Seven prismatic lithium-ion cells stand in a row in a boat's battery, each with a face of 148 × 103 mm towards the next. The part lies between neighbouring cells, and between the end cells and flat metal plates. Steel bands draw the row together until 1.5 mm is left at each pad. It must keep the cells from rubbing in waves, and give as they swell with charge and age. With eight in every battery, 800 are used a year.

A hard spacer would pass all the swelling into the bands, so the pad has to be springy. Closed-cell foam sheet does that and soaks up no liquid.

It starts at 2 mm and is squeezed to 1.5 mm when the bands are drawn, a quarter of its thickness. That preload holds the cells still, and the remaining foam can still give. The outline is 142 × 97 mm, 3 mm inside the cell's face all round, so that the squeezed foam does not bulge past the edges. Corners have a 3 mm radius. The shape is a plain rectangle cut from sheet, the same in all eight places.

The part in CadQuery (millimetres):

```python
"""Cell pad."""

import cadquery as cq

CELL = (148, 79, 103)
CELL_PAD = (2, 1.5)

thickness = CELL_PAD[0]

result = (
    cq.Workplane("XY")
    .rect(CELL[0] - 6, CELL[2] - 6)
    .extrude(thickness)
    .edges("|Z")
    .fillet(3)
)
```
